- Chassis inside a cat toy's barrel, for motor, cell and gears.
- Datum: ball centre; z along the axle toward the gears, x forward, y up.
- Motor: 15.5 x 12 x 18.6 mm, flats facing ±x, front at z = 9, boss 4.85 mm; enters from behind.
- Cell: 9 x 20.5 x 22 mm, x = 7.45 to 16.45, z = -11.7 to 10.3; 3 mm foam at its ends and outer face; three 0.8 mm leads leave its inner face at y = -7.7, z = 7.7 to 9.5; enters from the gear side.
- Gear pin: 1.5 mm, at x = -9.6, from z = 8.1; gear hub at z = 10.8.
- Gear cover: seat at z = 11.5; screws 1.7 x 8 at (4, ±15.3) and (-8, ±13.5); 2.1 mm dowel holes at (10.5, ±12).
- End shell: seat at z = -5, bore 40.1 mm; screws at (0, ±17.4); rear key 3 mm.
- Board: back at z = -15.2, needs backing against the push of a charging plug at (0, -11.5) and a button at (0, 0). Sockets at 12 mm radius, 148 and 210 degrees, plugged from the gear side.
- Barrel inside: radius 21.65 mm in the middle, 20 at z = 11.5.
- 35 mN m; 300,000 a year.

Everything enters along the axle, so one polycarbonate moulding without slides can hold it all. A flange 1.5 mm thick and 39.8 mm across ties the parts together and locates in the end shell, with a notch for its key.

The motor slides into a flatted slot up to a 1.4 mm deck with a 4.92 mm hole for its boss. The cell drops into a pocket beside it, whose floor leaves 2.1 mm for the 3 mm pad under it and so keeps the cell tight. A ramp at the rim squeezes the outer pad as it goes in.

Two hatches in the flange let the plugs go straight into the board. Between them a spoke carries the tower for the gear pin, whose blind hole is 1.52 mm.

Four towers with 1.45 mm pilots, 7 mm deep, take the cover's screws, and two 2 mm dowels place it. The towers are cored from below to avoid thick sections. Two legs and the cell's floor end 0.1 mm behind the board and back it when a cable is pushed in.

CAD program (CadQuery, mm):

```python
"""Motor shell."""

import math
import cadquery as cq

DRAFT = 0.5
TAPER = math.tan(math.radians(DRAFT))
WALL = 1.2
LEAD_IN = 0.3
RUNNING_GAP = 0.1  # on each side of the motor and of the end shell's key
BARREL_R = 27
BARREL_END = 21.5
BARREL_END_R = 17.5
CROWN_R = (BARREL_END**2 + (BARREL_R - BARREL_END_R) ** 2) / (2 * (BARREL_R - BARREL_END_R))
GEARED_DEPTH = 4.2
MODULE = 0.4
PINION_TEETH = 10
WHEEL_TEETH = 38
GEAR_CENTRE = MODULE * (PINION_TEETH + WHEEL_TEETH) / 2
GEAR_AT = (-GEAR_CENTRE, 0)
GEAR_HUB_D = 3.2
PIN_Z = 8.1
PIN_HOLE_D = 1.52
MOTOR_R = 7.75
MOTOR_FLAT = 6
MOTOR_Z = 9
MOTOR_SEAT_D = 4.92
CELL_W = 20.5
CELL_X = 7.45
CELL_Z = -11.7
FOAM_W = 7
FOAM_L = 14
FOAM_ROOM = 2.1
POCKET_R, POCKET_PLAY, POCKET_CORNER_R = 18.5, 0.1, 1.5
RAMP_Z, RAMP_H, RAMP_W, RAMP_ANGLE = 10.4, 1.3, 0.75, 26
END_PAD_X = CELL_X + 0.6 + FOAM_W / 2
LEAD_Y, LEAD_NOTCH_W, LEAD_NOTCH_Z = -7.7, 2.6, 6.8
JOINT_Z, FLANGE_T, FLANGE_R, FLANGE_GATE_Y = -5, 1.5, 19.9, 19.45
BELL_R = 21.15
DECK_Z, PIN_BOSS_Z, BOSS_D = 10.4, 10.7, 4
CORE_SCREWS = [(0, y) for y in (17.4, -17.4)]
FRONT_SCREWS, REAR_SCREWS = [(4, y) for y in (15.3, -15.3)], [(-8, y) for y in (13.5, -13.5)]
COVER_SCREWS = FRONT_SCREWS + REAR_SCREWS
SCREW_PILOT = 1.45
SCREW_CLEARANCE = 2
PILOT_DEPTH = 7
CORE_KEY_W, CORE_KEY_R = 3, 18.6
DOWELS = [(10.5, y) for y in (12, -12)]
DOWEL_D = 2
DOWEL_H = 1.6
LEGS, LEG_D = [(-1.6, y) for y in (12.3, -12.3)], 2.6
RIB_TOP, SPOKE_W = 5.5, 5.2
HATCH_R, HATCH_END_R, HATCH_ANGLE = 9.8, 17.3, 131  # through two hatches in the flange the plugs go straight into the board
COVER_Z = 11.5
BOARD_T = 0.8
BOARD_Z = -16


def barrel_r(z, depth=0):
    """Radius at z of the barrel's surface that lies this deep under its outside."""
    return math.sqrt((CROWN_R - depth) ** 2 - z**2) - (CROWN_R - BARREL_R)


def polar(r, angle):
    return (r * math.cos(math.radians(angle)), r * math.sin(math.radians(angle)))


def level(z, x=0, y=0):
    """A horizontal workplane at z."""
    return cq.Workplane("XY", origin=(x, y, z))


def profile(*points):
    """A closed outline."""
    return cq.Workplane("XZ").polyline(points).close()


def copies(shape, points, z):
    """The shape at each of the points, at height z."""
    return level(z).pushPoints(points).eachpoint(lambda loc: shape.moved(loc), True)


def flatted(r, flat, z):
    """A circle with two flats, at x = flat and x = -flat."""
    return level(z).placeSketch(cq.Sketch().circle(r).rect(2 * flat, 3 * r, mode="i"))


def pilot():
    """The drafted hole for a screw, with a lead-in, from z = 0 downward."""
    r, lean = SCREW_PILOT / 2, PILOT_DEPTH * TAPER / 2
    return profile((0, 0), (SCREW_CLEARANCE / 2, 0), (r + lean, -LEAD_IN), (r - lean, -PILOT_DEPTH), (0, -PILOT_DEPTH)).revolve().val()


def motor_bay(z):
    """Section of the slot for the motor, which widens toward its mouth."""
    more = RUNNING_GAP + (MOTOR_Z - z) * TAPER
    return flatted(MOTOR_R + more, MOTOR_FLAT + more, z)


def cell_bay(z, wall, lean):
    """The cell's pocket, or the wall round it, from z up to the gear cover; it narrows upward by lean."""
    more = wall + (z - CELL_Z) * TAPER
    r, x, y = POCKET_R + more, CELL_X - more, CELL_W / 2 + POCKET_PLAY + more
    end_x = math.sqrt(r**2 - y**2)
    outline = (
        cq.Sketch()
        .segment((x, -y), (end_x, -y))
        .arc((end_x, -y), (r, 0), (end_x, y))
        .segment((end_x, y), (x, y))
        .close()
        .assemble()
        .vertices()
        .fillet(POCKET_CORNER_R + more)
    )
    return level(z).placeSketch(outline).extrude(COVER_Z - z, taper=lean)


def cell_pocket():
    return cell_bay(CELL_Z - FOAM_ROOM, 0, -DRAFT)


def hatches():
    """Openings in the flange over the board's sockets, on each side of its spoke."""
    far = polar(2 * FLANGE_R, HATCH_ANGLE)
    return (
        cq.Sketch()
        .circle(HATCH_END_R)
        .circle(HATCH_R, mode="s")
        .polygon([(0, 0), far, (far[0], -far[1]), (0, 0)], mode="i")
        .rect(2 * FLANGE_R, SPOKE_W, mode="s")
        .vertices()
        .fillet(1)
    )


def ribbed_tower(x, y):
    """Outline of a front screw's tower and its rib, drawn with the rib along the local x axis."""
    r, w = BOSS_D / 2 + 0.2, (WALL + 0.2) / 2
    root, end = math.sqrt(r**2 - w**2), 2 * math.hypot(1.7, 2.25)
    return (
        cq.Workplane(cq.Plane((x, y, flange_top), (1.7, -math.copysign(2.25, y), 0), (0, 0, 1)))
        .moveTo(root, -w)
        .lineTo(end, -w)
        .threePointArc((end + w, 0), (end, w))
        .lineTo(root, w)
        .threePointArc((-r, 0), (root, -w))
        .close()
    )


flange_top, board_back = JOINT_Z + FLANGE_T, BOARD_Z + BOARD_T + 0.1
tall = COVER_Z - flange_top
shell = level(JOINT_Z).circle(FLANGE_R).extrude(FLANGE_T).faces("<Z").chamfer(LEAD_IN)
shell = shell.cut(level(JOINT_Z).placeSketch(hatches()).extrude(FLANGE_T))
shell = shell.union(flatted(MOTOR_R + WALL + 0.25, MOTOR_FLAT + WALL + 0.25, flange_top).extrude(DECK_Z - flange_top, taper=DRAFT))
# Its rim is bevelled to clear the barrel
bevel = profile((0, flange_top), (BARREL_R, flange_top), (barrel_r(COVER_Z, GEARED_DEPTH + 0.5), COVER_Z), (0, COVER_Z)).revolve()
shell = shell.union(cell_bay(flange_top, WALL + 0.12, DRAFT).intersect(bevel))

# Towers for the gear cover's screws and dowels; ribs tie them to the cell's pocket and the motor's sleeve
for x, y in FRONT_SCREWS:
    shell = shell.union(ribbed_tower(x, y).extrude(tall, taper=DRAFT))
shell = shell.union(level(flange_top).pushPoints(REAR_SCREWS).circle(BOSS_D / 2 + 0.2).extrude(tall, taper=DRAFT))
shell = shell.union(level(flange_top).pushPoints(DOWELS).circle(DOWEL_D / 2 + 0.5).extrude(tall, taper=DRAFT))
for x, y in REAR_SCREWS:
    rib = level(flange_top, 0.75 * x, 0.75 * y).slot2D(0.5 * math.hypot(x, y) + WALL + 0.2, WALL + 0.2, math.degrees(math.atan2(y, x)))
    shell = shell.union(rib.extrude(RIB_TOP - flange_top, taper=DRAFT))
shell = shell.union(level(COVER_Z).pushPoints(DOWELS).circle(DOWEL_D / 2).extrude(DOWEL_H))
shell = shell.faces(">Z").chamfer(LEAD_IN)

# Tower for the gear pin, and a gusset on the spoke
shell = shell.union(level(flange_top, 1.5 - GEAR_CENTRE).slot2D(2 * 1.5 + BOSS_D, BOSS_D).extrude(DECK_Z - flange_top, taper=DRAFT))
shell = shell.union(level(DECK_Z, *GEAR_AT).circle(GEAR_HUB_D / 2).extrude(PIN_BOSS_Z - DECK_Z))
gusset = profile((-GEAR_CENTRE, flange_top), (-GEAR_CENTRE, RIB_TOP), (-HATCH_END_R, flange_top + 1), (-HATCH_END_R, flange_top)).extrude(WALL, both=True)
shell = shell.union(level(flange_top).rect(2 * FLANGE_R, WALL + 0.2).extrude(RIB_TOP - flange_top, taper=DRAFT).intersect(gusset))

# The cell's floor and two legs back the board against the push of plug and button
tongue_x, tongue_end = MOTOR_FLAT + 0.15, END_PAD_X + FOAM_W / 2
tongue = cq.Sketch().rect(tongue_end - tongue_x, FOAM_L + 0.2).vertices(">X").fillet(FOAM_W / 2)
shell = shell.union(level(JOINT_Z, (tongue_x + tongue_end) / 2).placeSketch(tongue).extrude(board_back - JOINT_Z, taper=DRAFT))
shell = shell.union(copies(cq.Solid.makeCone(LEG_D / 2 - 0.15, LEG_D / 2, JOINT_Z - board_back), LEGS, board_back))

# Slot for the motor, pocket for the cell, and a notch for the cell's leads
shell = shell.cut(motor_bay(board_back).extrude(MOTOR_Z - board_back, taper=DRAFT))
shell = shell.cut(cell_pocket())
shell = shell.cut(level(COVER_Z, CELL_X - WALL / 2, LEAD_Y - 0.2).rect(3 * WALL, LEAD_NOTCH_W).extrude(LEAD_NOTCH_Z - COVER_Z, taper=3))
# A ramp in the pocket's rim squeezes the pad on the cell's back as it goes in
ramp = profile((POCKET_R, RAMP_Z - RAMP_H), (POCKET_R + RAMP_W, RAMP_Z), (BELL_R, RAMP_Z), (BELL_R, COVER_Z), (POCKET_R, COVER_Z))
shell = shell.cut(ramp.revolve(RAMP_ANGLE, (0, 0, 0), (0, 1, 0)).rotate((0, 0, 0), (0, 0, 1), -RAMP_ANGLE / 2))
motor_seat = cq.Workplane(cq.Plane((0, 0, MOTOR_Z), (1, 0, 0), (0, 0, -1)))
shell = shell.copyWorkplane(motor_seat).pushPoints([(0, 0)]).cskHole(MOTOR_SEAT_D, MOTOR_SEAT_D + 2 * LEAD_IN, 90, DECK_Z - MOTOR_Z)

# Holes; the towers are cored from below
shell = shell.copyWorkplane(level(PIN_BOSS_Z)).pushPoints([GEAR_AT]).cskHole(PIN_HOLE_D, PIN_HOLE_D + 2 * LEAD_IN, 90, PIN_BOSS_Z - PIN_Z)
shell = shell.cut(copies(pilot(), COVER_SCREWS, COVER_Z))
shell = shell.cut(copies(cq.Solid.makeCone(1, 0.9, COVER_Z - PILOT_DEPTH - 1 - JOINT_Z), [*COVER_SCREWS, GEAR_AT], JOINT_Z))
shell = shell.cut(level(JOINT_Z).pushPoints(CORE_SCREWS).circle(SCREW_CLEARANCE / 2).extrude(FLANGE_T))
shell = shell.cut(level(JOINT_Z, -FLANGE_R).rect(2 * (FLANGE_R - CORE_KEY_R + 2 * RUNNING_GAP), CORE_KEY_W + 2 * RUNNING_GAP).extrude(FLANGE_T))
# A flat on the flange keeps the gate's scar clear of the end shell's bore
shell = shell.cut(cq.Workplane("ZX", origin=(0, FLANGE_GATE_Y, 0)).rect(3 * FLANGE_R, 3 * FLANGE_R).extrude(FLANGE_R))

result = shell
```
